Behind an opening in a robot's rear connector plate sit the battery and the small board that keep its position sensors alive. This part closes the opening and carries both, so a technician can bring them out together. From the opening's centre: it is 82 mm wide and 84 mm high, with four M4 threads in the plate at ±46 and ±48 mm. Sockets and screw heads leave 58 mm free to each side and 60 mm up and down. The board is 70 x 36 mm, with holes on 62 x 28 mm for M3 spacers. The battery is 50 x 29 x 15 mm, in a clip with two M4 screws 68 mm apart. No screw heads or nuts for them should show outside. Dust and oil mist are usual. 1,200 a year.

Everything on the inner side has to pass an 82 x 84 mm opening, so I stack the two: the board's centre 21 mm above the middle and the battery's 22 mm below. The board then ends 39 mm up and the battery 36.5 mm down, inside the opening's 42.

The plate is 5 mm DC01, thick enough to tap directly: ten turns for the four M3 spacers and seven for the clip's M4 screws. That spares nuts and weld studs. It is laser-cut, tapped and powder-coated.

Outside it measures 106 x 110 mm with 5 mm corners. It overlaps the opening by 12 to 13 mm all round, which leaves room for the four 4.5 mm screw holes and a flat seat against dust, and keeps clear of the sockets beside it.

CAD program (build123d, mm):

```python
"""Battery hatch."""

import math
from collections import namedtuple
from build123d import *

CLEAR = {3: 3.4, 4: 4.5, 5: 5.5, 6: 6.6, 8: 9, 10: 11, 12: 13.5, 16: 17.5}


def polar(radius, angle, centre=(0, 0)):
    return centre[0] + radius * math.cos(math.radians(angle)), centre[1] + radius * math.sin(math.radians(angle))


def spaced(count, first=0):
    return [first + 360 * k / count for k in range(count)]


def outline(points, radius=0):
    """A face with rounded corners; a third number on a point is that corner's own radius."""
    with BuildSketch() as sketch:
        with BuildLine():
            Polyline(*[p[:2] for p in points], close=True)
        make_face()
        for p in points:
            if r := p[2] if len(p) > 2 else radius:
                fillet(sketch.vertices().sort_by_distance((*p[:2], 0))[0], r)
    return sketch.face()


def corners(u0, u1, v0, v1):
    return [(u0, v0), (u1, v0), (u1, v1), (u0, v1)]


Reducer = namedtuple("Reducer", "spigot flange body output bore case_screws output_screws ratio")
ROLL_GEAR = Reducer((108, -11), (142, 12), (116, 48), (96, 46), 42, (130, spaced(12, 15)), {8: (48, spaced(10, 18))}, 59)
BOTTOM_RECESS, BOTTOM_SCREWS = (324, 10), (302, spaced(6, 30))
PANEL_SCREWS = [*[(y, z) for y in (-123, 123) for z in (22, 112, 202)], *[(y, z) for y in (-53, 53) for z in (20, 204)]]
SADDLE_PITCH = 56
HEAD_DOME = 328
GUARD_SCREWS, TRAY_SCREWS = [(122, 74), (150, 74)], [(58, 148), (102, 138)]
ARM_BOSS_X = 45
SIDE_Y = -132
SERVICE_SCREWS = [(x, z) for x in (-163, -117) for z in (152, 260)]
SHELF_SCREWS = [(-164, 287), (-133, 287)]
CROSSING_SCREWS = [(-140, 170), (-168, 198)]
RETAINER_SCREWS = (42, spaced(3, 60))
PLATE_BOSS_D = 52
DRUM_SCREWS = ROLL_GEAR.output_screws[8]
POINTER = (32, 38)
POINTER_HOLES = [(-10, -13), (10, -13)]
Sheet = namedtuple("Sheet", "t edge holes tapped windows bends", defaults=((), (), (), ()))
SHEET_T, STRAP_T, PANEL_T = 3, 1.5, 5
PRESS_NUT = {5: (6.4, 8.7, 2), 6: (8.7, 11, 4)}  # self-clinching: hole, body, height
BUNDLE = 26
LINER_D = 38


def k_factor(t, radius):
    return 0.38 if radius <= t else 0.43 if radius <= 3 * t else 0.5


def allowance(t, angle, radius):
    return math.radians(abs(angle)) * (radius + k_factor(t, radius) * t)


def upstand(height):
    """Where a height on a bracket's flange lies in the flat; the flange's outer face stands at u = 0."""
    return height - 4 * SHEET_T + allowance(SHEET_T, 90, SHEET_T)


def saddle_holes(u, v, along_u):
    return [(u + side * along_u, v + side * (not along_u), PRESS_NUT[6][0]) for side in (-SADDLE_PITCH / 2, SADDLE_PITCH / 2)]


def strap(span, height, width, pitch, screw, crown):
    """A strap over something span wide and height high, with two feet. crown: the inside radius at its top."""
    t = STRAP_T
    start, foot = -span / 2 - 2 * t, (pitch - span) / 2 - 2 * t + 1.3 * screw
    top = [(-180, crown, height - crown - 2 * t)] if 2 * crown == span else [(-90, crown, span - 2 * crown), (-90, crown, height - crown - 2 * t)]
    bends, u = [], start
    for angle, radius, straight in [(90, t, height - crown - 2 * t), *top, (90, t, foot)]:
        bends.append((u, angle, radius))
        u += allowance(t, angle, radius) + straight
    return Sheet(t, [(*p, 2) for p in corners(start - foot, u, -width / 2, width / 2)],
                 [(start - foot + 1.3 * screw, 0, CLEAR[screw]), (u - 1.3 * screw, 0, CLEAR[screw])], bends=bends)


def rounded(points, radius):
    return [p if len(p) > 2 else (*p, radius) for p in points]


FLANGE_UP = [(-2 * SHEET_T, 90, SHEET_T)]
CABINET_SOCKETS, SOCKET_HOLES, SOCKET_CUT = {"power": (-84, 148), "signal": (-22, 148)}, (32, 103), (35, 82)  # size 16B
BASE_SERVICES = {"user": (-92, 58), "air 1": (-52, 46), "air 2": (-52, 76)}
EARTH_SCREW = (40, 54)
ARM_SERVICES, SERVICE_X, SERVICE_OUT = {"user": 241, "air 1": 192, "air 2": 158}, -83, 36
SERVICE_D = {"user": 25, "air 1": 16, "air 2": 16}
HATCH_AT, HATCH_SCREWS = (60, 138), corners(-46, 46, -48, 48)
BOARD_V = 21
BOARD_HOLES = corners(-31, 31, -14, 14)
BATTERY, BATTERY_V, BATTERY_PITCH = (50, 29, 15), -22, 68
SHELF_Z, SHELF_CLAMP = 350, (-38, -72)
GUARD_SHEET_SCREWS, GUARD_BEND_Z = [(-161, 134), (-132, 134)], 28
GUARD_JOGGLE = [(-123, 45, SHEET_T), (-108, -45, SHEET_T)]
HEAD_GUARD_Y, HEAD_CLAMP, TRAY_CLAMP = 43, (190, 462), (88, 292)
ARM_CLAMP_OFF = 90  # from a clamp plate's screws to its saddle
CROSSING_CLAMP = (138, 48)  # out from the casing, and along the bracket
MARK = (22, 14, 1.5)
SHEETS = {
    "connector_plate": Sheet(PANEL_T, rounded(corners(-133, 133, 11, 213), 6),
                             [*[(*p, CLEAR[6]) for p in PANEL_SCREWS], *[(*p, SERVICE_D[n] + 0.4) for n, p in BASE_SERVICES.items()]],
                             [*[(y + a * SOCKET_HOLES[0] / 2, z + b * SOCKET_HOLES[1] / 2, 4) for y, z in CABINET_SOCKETS.values() for a, b in corners(-1, 1, -1, 1)],
                              *[(HATCH_AT[0] + u, HATCH_AT[1] + v, 4) for u, v in HATCH_SCREWS], (*EARTH_SCREW, 5)],
                             [*[rounded(corners(y - SOCKET_CUT[0] / 2, y + SOCKET_CUT[0] / 2, z - SOCKET_CUT[1] / 2, z + SOCKET_CUT[1] / 2), 2) for y, z in CABINET_SOCKETS.values()],
                              rounded(corners(HATCH_AT[0] - 41, HATCH_AT[0] + 41, HATCH_AT[1] - 42, HATCH_AT[1] + 42), 4)]),
    "battery_hatch": Sheet(PANEL_T, rounded(corners(-53, 53, -55, 55), 5), [(*p, CLEAR[4]) for p in HATCH_SCREWS],
                           [*[(u, v + BOARD_V, 3) for u, v in BOARD_HOLES], *[(side * BATTERY_PITCH / 2, BATTERY_V, 4) for side in (-1, 1)]]),
    "bottom_cover": Sheet(SHEET_T, BOTTOM_RECESS[0] - 3, [(*polar(BOTTOM_SCREWS[0] / 2, a), CLEAR[6]) for a in BOTTOM_SCREWS[1]]),
    "head_guard": Sheet(SHEET_T, rounded([(-44, 106), (-26, 106, 3), (-26, 70), (upstand(150), 70), (upstand(176), 96), (upstand(176), 214), (upstand(14), 214), (upstand(14), 164, 3), (-44, 164)], 8),
                        [(HEAD_GUARD_Y - y, x, CLEAR[8]) for x, y in GUARD_SCREWS] + saddle_holes(upstand(HEAD_CLAMP[1] - HEAD_DOME), HEAD_CLAMP[0], True), bends=FLANGE_UP),
    "head_tray": Sheet(4, rounded(corners(46, 130, 122, 334), 8), [(*p, CLEAR[8]) for p in TRAY_SCREWS] + saddle_holes(*TRAY_CLAMP, False)),
    "arm_clamp_plate": Sheet(4, rounded(corners(-84, 84, -22, 170), 12), [(x, 0, CLEAR[8]) for x in (-ARM_BOSS_X, ARM_BOSS_X)] + saddle_holes(0, ARM_CLAMP_OFF, True)),
    "crossing_bracket": Sheet(SHEET_T, rounded([(-42, -34), (upstand(60), -34), (upstand(100), 22), (upstand(180), 22), (upstand(180), 74), (upstand(60), 74), (upstand(16), 34, 3), (-42, 34)], 8),
                              [(-24, side * math.dist(*CROSSING_SCREWS) / 2, CLEAR[8]) for side in (-1, 1)]
                              + saddle_holes(upstand(CROSSING_CLAMP[0]), CROSSING_CLAMP[1], True), bends=FLANGE_UP),
    "service_plate": Sheet(SHEET_T, rounded(corners(-174 - SERVICE_X, upstand(58), 126, 271), 3),
                           [*[(x - SERVICE_X, z, CLEAR[8]) for x, z in SERVICE_SCREWS], *[(x - SERVICE_X, z, CLEAR[5]) for x, z in GUARD_SHEET_SCREWS],
                            *[(upstand(SERVICE_OUT), z, SERVICE_D[n] + 0.4) for n, z in ARM_SERVICES.items()]], bends=FLANGE_UP),
    "harness_shelf": Sheet(SHEET_T, rounded([(274 - SHELF_Z, -176), (upstand(108), -176), (upstand(108), -16), (upstand(12), -16), (upstand(12), -120, 2), (274 - SHELF_Z, -120)], 3),
                           [(z - SHELF_Z, x, CLEAR[8]) for x, z in SHELF_SCREWS] + saddle_holes(upstand(SHELF_CLAMP[1] - SIDE_Y + SHEET_T), SHELF_CLAMP[0], True), bends=FLANGE_UP),
    "elbow_guard": Sheet(SHEET_T, rounded([(-141, -171), (-GUARD_BEND_Z + 8, -171, 0), (60, -134), (60, -82), (-78, -82), (-78, -113), (-141, -113)], 3),
                         [(-z, x, PRESS_NUT[5][0]) for x, z in GUARD_SHEET_SCREWS], bends=[*GUARD_JOGGLE, (-GUARD_BEND_Z, -24, SHEET_T)]),
    "large_saddle": strap(LINER_D, LINER_D, 20, SADDLE_PITCH, 6, LINER_D / 2),
    "saddle": strap(BUNDLE, BUNDLE, 20, SADDLE_PITCH, 6, BUNDLE / 2),
    "battery_clip": strap(BATTERY[0], BATTERY[2], 14, BATTERY_PITCH, 4, STRAP_T),
    "drum_washer": Sheet(SHEET_T, 66, [(0, 0, 33), *[(*polar(DRUM_SCREWS[0] / 2, a), CLEAR[8]) for a in DRUM_SCREWS[1]]]),
    "bearing_retainer": Sheet(SHEET_T, PLATE_BOSS_D, [(0, 0, 28)], [(*polar(RETAINER_SCREWS[0] / 2, a), 4) for a in RETAINER_SCREWS[1]]),
    "roll_pointer": Sheet(MARK[2], rounded(corners(-POINTER[0] / 2, POINTER[0] / 2, -POINTER[1] / 2, POINTER[1] / 2), 2), [(*p, CLEAR[4]) for p in POINTER_HOLES]),
    "zero_mark": Sheet(MARK[2], rounded(corners(-MARK[0] / 2, MARK[0] / 2, -MARK[1] / 2, MARK[1] / 2), 1)),
}


def blank(spec, tapped=True):
    """The flat piece."""
    edge = outline(spec.edge) if isinstance(spec.edge, list) else Face(Wire.make_circle(spec.edge / 2))
    holes = [Wire.make_circle(d / 2, Plane((u, v, 0))) for u, v, d in [*spec.holes, *(spec.tapped if tapped else ())]]
    return Face(edge.outer_wire(), [*holes, *[outline(w).outer_wire() for w in spec.windows]])


name = "battery_hatch"

spec = SHEETS[name]
flat, place, done = Solid.extrude(blank(spec), (0, 0, spec.t)), Location(), -1000
with BuildPart() as piece:
    for u, angle, radius in spec.bends:
        leg = flat & Solid.make_box(u - done, 2000, 100, Plane((done, -1000, -50)))
        hinge = Vector(u, 0, spec.t + radius if angle > 0 else -radius)
        add([place * leg, place * Solid.revolve(leg.faces().sort_by(Axis.X)[-1], abs(angle), Axis(hinge, (0, -angle, 0)))])
        done = u + allowance(spec.t, angle, radius)
        place = place * Pos(hinge) * Rot(0, -angle, 0) * Pos(-done, 0, -hinge.Z)
    add(place * (flat & Solid.make_box(2000, 2000, 100, Plane((done, -1000, -50)))))

result = piece.part
```
